Design the body of a gantry robot's cross axis. It lies on its side as a beam, and a 32 kg head runs along it, overhanging with 60 N m about the back face. Sag at mid-span: 0.1 mm at most.

Heights are from the back face, lengths from the motor end. M6 screws hold it from behind at 50, 90, 1,040 and 1,080 mm, 41 mm either side of the middle; the supports' centres are 990 mm apart. Two 15 mm wide rails, 82 mm between centres, run from 77 to 1,127 mm with their undersides at 20 mm. Their M4 screws have 60 mm pitch, from 92 mm. Bearing housings and stops stand between the rails at 6 mm height, true to them. M5 countersunk screws hold these from behind, 24.5 mm either side of the middle, at 20, 44, 94.5, 120.5, 1,009.5, 1,035.5, 1,110.5 and 1,123 mm; two 4 mm dowels at 32 mm, as far off the middle, place the first housing. A motor plate and an end cap close the ends, each on four M3 screws: 62.5 mm off the middle at 5 mm height, and 64 mm off at 45 mm. The carriage's arms pass over both sides at 52 mm. Three sensors and their 3 mm leads lie beside the drive screw; the leads leave through the back at the motor end.

Width may reach 145 mm. We build 200 a year, for a dry room.

A long constant section with slots and grooves calls for extrusion, here in 6063-T6, sawn to 1,130 mm to hold the whole rail.

The section is a channel 135 mm wide, with 4 mm walls 50 mm high, 2 mm under the carriage's arms. The walls stand where they resist sag best: alone they give 2 × 200 × 65.5² = 1.7 million mm⁴. Simply supported, 314 N at mid-span then bends it 0.05 mm.

T-slots in the back, 41 mm off the middle, take the support screws anywhere along the length. The rails' M4 threads run 7.8 mm from the seats into these slots.

Rail seats with 2 mm shoulders, the floor and the inner flanks are skimmed in one clamping, so housings and rails agree. The floor has a slot for the sensors and three snap grooves for their leads.

The open channel resists twist less than a closed box would. The carriage needs the opening, and the 0.05 mm leaves twist out. Plain torsion, with a torsion constant of about 50,000 mm⁴ and a shear modulus of 26,000 N/mm², gives up to 60,000 × 990 / (4 × 26,000 × 50,000) = 0.011 rad at mid-span. That lowers the rails, 20 mm from the back, by another 0.2 mm. The walls' resistance to warping and the bolted rails lessen this, but the 0.1 mm is not yet shown to be met. Twist under the 60 N m must be measured, and may reach 0.05 / 20 = 0.0025 rad at most.

CAD program (CadQuery, mm):

```python
"""Y base, the cross axis's body, drawn lying on its back: x from the motor end, y from the middle, z from the back face."""

import math
import cadquery as cq


class SLOT:  # slot 8 of the 40 series
    mouth, lip, depth = 8.2, 4.5, 12.2


class GUIDE:
    width, pitch, screw = 15, 60, 4


class LARGE:
    width, wall, wall_top, lip, lip_under = 135, 4, 50, 60.5, 41
    lines, floor, bench = (19, 37), 6, 30
    seat, rail_y, ports = 20, 41, [(62.5, 5), (64, 45)]
    carriage, hold, hold_y, hold_x = 135, 5, 24.5, (20, 44)
    end_block, end_hold = 24, (4.5, 17)
    guide = GUIDE


class LONG_BUMPER:
    stroke = 13


class STOP:  # the stop blocks of Y: its carriage meets their bumpers so far past a limit
    length, hold_x, free = 40, (7, 33), 22


class SENSOR:
    lane, lead = -16.5, 3


class SENSOR_SLOT:
    mouth, lip, wide, depth = 3.4, 1.5, 6, 3.6


class GROOVE:
    mouth, wide, depth, lanes = 2.6, 3.2, 3.4, (-5, 0, 5)


class LEAD_WAY:  # under the bearing block, and out through the floor
    wide, length = 16, 26


class Y:
    size, length, rail, rail_from, ends = LARGE, 1130, 1050, 77, (230, 900)


SHOULDER_HIGH = 2
DOWEL_SLOT = 1  # of each two dowels, one enters a slot that points at the other and is so much longer than wide
M = {3: {"pitch": 0.5}, 5: {"clear": 5.5}}
COUNTERSINK, RUN_OUT = 2.24, 2  # ISO 10642 head, in diameters; pitches drilled under a blind thread
LEAD_IN = 0.3
STOCK_EDGE = 0.5
SIDES = (-1, 1)


def whole(half, middle=()):
    """A closed outline from its right half and its middle. A corner is (u, v) or (u, v, radius)."""
    return [*half, *middle, *[(-u, *rest) for u, *rest in reversed(half)]]


def rounded(corners):
    """The outline across the base, with its corners' radii."""
    face = cq.Face.makeFromWires(cq.Wire.makePolygon([cq.Vector(0, *corner[:2]) for corner in corners], close=True))
    for radius in sorted({corner[2] for corner in corners if len(corner) > 2}):
        spots = [corner[:2] for corner in corners if tuple(corner[2:]) == (radius,)]
        face = face.fillet2D(radius, [v for v in face.Vertices() if any(math.dist(v.toTuple()[1:], spot) < 1e-4 for spot in spots)])
    return face.outerWire()


def t_slot(half, straight, floor):
    """Slot 8 as (across, depth): the cavity is 2 x half wide to the depth straight, and 2 x floor at the bottom."""
    side = [(SLOT.mouth / 2, 0, 0.5), (SLOT.mouth / 2, SLOT.lip, 0.4), (half, SLOT.lip, 0.4), (half, straight, 1), (floor, SLOT.depth, 1)]
    return [(-u, *rest) for u, *rest in side] + side[::-1]


def rail_seat(s):
    """The rail's pad and its shoulder, from outside in."""
    inner, outer = s.rail_y - s.guide.width / 2, s.rail_y + s.guide.width / 2
    return [(outer + 0.5, s.seat - 0.5), (outer + 0.5, s.seat), (inner, s.seat), (inner, s.seat + SHOULDER_HIGH)]


def floor_outline(s):
    """The floor, from right to left: three snap grooves for the leads, and the sensors' slot."""
    g, t, top = GROOVE, SENSOR_SLOT, s.floor
    groove = [(g.mouth / 2, top), (g.mouth / 2, s.floor - 0.6), (g.wide / 2, s.floor - 1.2), (g.wide / 2, s.floor - g.depth, SENSOR.lead / 2)]
    slot = [(t.mouth / 2, top), (t.mouth / 2, s.floor - t.lip), (t.wide / 2, s.floor - t.lip, 0.2), (t.wide / 2, s.floor - t.depth, 0.4)]
    return [(y + u, *rest) for y, half in [*[(y, groove) for y in g.lanes[::-1]], (SENSOR.lane, slot)] for u, *rest in whole(half)]


def base_outline(s):
    side, inside = s.width / 2, s.width / 2 - s.wall
    bench = [*rail_seat(s), (s.bench, s.seat + SHOULDER_HIGH), (s.bench, s.floor)]
    lines = [corner for z in s.lines for corner in ((side, z - 0.6), (side - 0.5, z), (side, z + 0.6))]
    return whole([*[(s.rail_y + u, d, r) for u, d, r in t_slot(7.25, 9.5, 4.75)], (side, 0, 1.5), *lines, (side, s.wall_top, 2),
                  (s.lip, s.wall_top, 0.5), (s.lip, s.lip_under, 1), (inside, s.lip_under - 3, 2), (inside, s.seat - 0.5, 2), *bench], floor_outline(s))


def base_voids():
    chamber = [(52, 4, 1), (58, 4, 1), (58, 8, 1), (63.5, 11, 1), (63.5, 15.5, 1), (52, 15.5, 1)]
    return [[(a * u, v, r) for u, v, r in chamber[::a]] for a in SIDES]


def pairs(spots):
    """Mouths on a face across a module, mirrored about its middle."""
    return [(a * y, z) for y, z in spots for a in SIDES]


def rows(xs, y):
    return [(x, a * y) for a in SIDES for x in xs]


def stop_holes():
    """Along Y's two stop blocks, each with its bumpers toward the carriage."""
    reach = LARGE.carriage / 2 + STOP.free + LONG_BUMPER.stroke + STOP.length
    return [Y.ends[0] - reach + x for x in STOP.hold_x] + [Y.ends[1] + reach - x for x in STOP.hold_x]


def rail_holes(a):
    pitch = a.size.guide.pitch
    count = int((a.rail - a.size.guide.width) // pitch) + 1
    return [a.rail_from + a.rail / 2 + (k - (count - 1) / 2) * pitch for k in range(count)]


a = Y
s = a.size

profile = (
    cq.Workplane("YZ")
    .newObject([rounded(corners) for corners in [base_outline(s), *base_voids()]])
    .toPending()
    .extrude(a.length)
)

# the sensor leads leave through the floor
profile = profile.cut(cq.Workplane("XY").slot2D(2 * LEAD_WAY.length, LEAD_WAY.wide).extrude(s.floor))

# the underside lies open: its edges are broken round the notch and at both ends
profile = profile.cut(
    cq.Workplane("XY")
    .slot2D(2 * (LEAD_WAY.length + STOCK_EDGE), LEAD_WAY.wide + 2 * STOCK_EDGE)
    .extrude(2 * STOCK_EDGE, taper=45)
)
for x in (0, a.length):
    profile = profile.cut(cq.Workplane("XZ", origin=(x, 0, 0)).polygon(4, 2 * STOCK_EDGE).extrude(s.width, both=True))

# rails
profile = (
    profile.copyWorkplane(cq.Workplane("XY", origin=(0, 0, s.seat)))
    .pushPoints(rows(rail_holes(a), s.rail_y))
    .hole(s.guide.screw, s.seat - SLOT.depth)
)

# bearing block, stop blocks and end block
underside = cq.Workplane(cq.Plane((0, 0, 0), (1, 0, 0), (0, 0, -1)))
holds = [*s.hold_x, *stop_holes(), *[a.length - s.end_block + x for x in s.end_hold]]
profile = (
    profile.copyWorkplane(underside)
    .pushPoints(rows(holds, s.hold_y))
    .cskHole(M[s.hold]["clear"], COUNTERSINK * s.hold, 90, s.floor)
)

# what two dowels enter: a reamed hole, which places the piece, and a slot of the same width, which only keeps it from turning
dowel, dowel_x = 4, sum(s.hold_x) / 2
profile = (
    profile.copyWorkplane(cq.Workplane("XY", origin=(dowel_x, -s.hold_y, s.floor)))
    .pushPoints([(0, 0)])
    .cskHole(dowel, dowel + 2 * LEAD_IN, 90, s.floor)
)
slot_mouth = cq.Workplane("XY", origin=(dowel_x, s.hold_y, s.floor))
profile = profile.cut(slot_mouth.slot2D(DOWEL_SLOT + dowel, dowel, 90).extrude(-s.floor))
profile = profile.cut(
    slot_mouth.slot2D(DOWEL_SLOT + dowel + 2 * LEAD_IN, dowel + 2 * LEAD_IN, 90).extrude(-2 * LEAD_IN, taper=45)
)

# motor plate and cap
motor_end = cq.Workplane(cq.Plane((0, 0, 0), (0, -1, 0), (-1, 0, 0)))
cap_end = cq.Workplane("YZ", origin=(a.length, 0, 0))
for end in (motor_end, cap_end):
    for d, depth in ((3, 8), (3 - M[3]["pitch"], 8 + RUN_OUT * M[3]["pitch"])):
        profile = profile.copyWorkplane(end).pushPoints(pairs(s.ports)).hole(d, depth)

result = profile
```
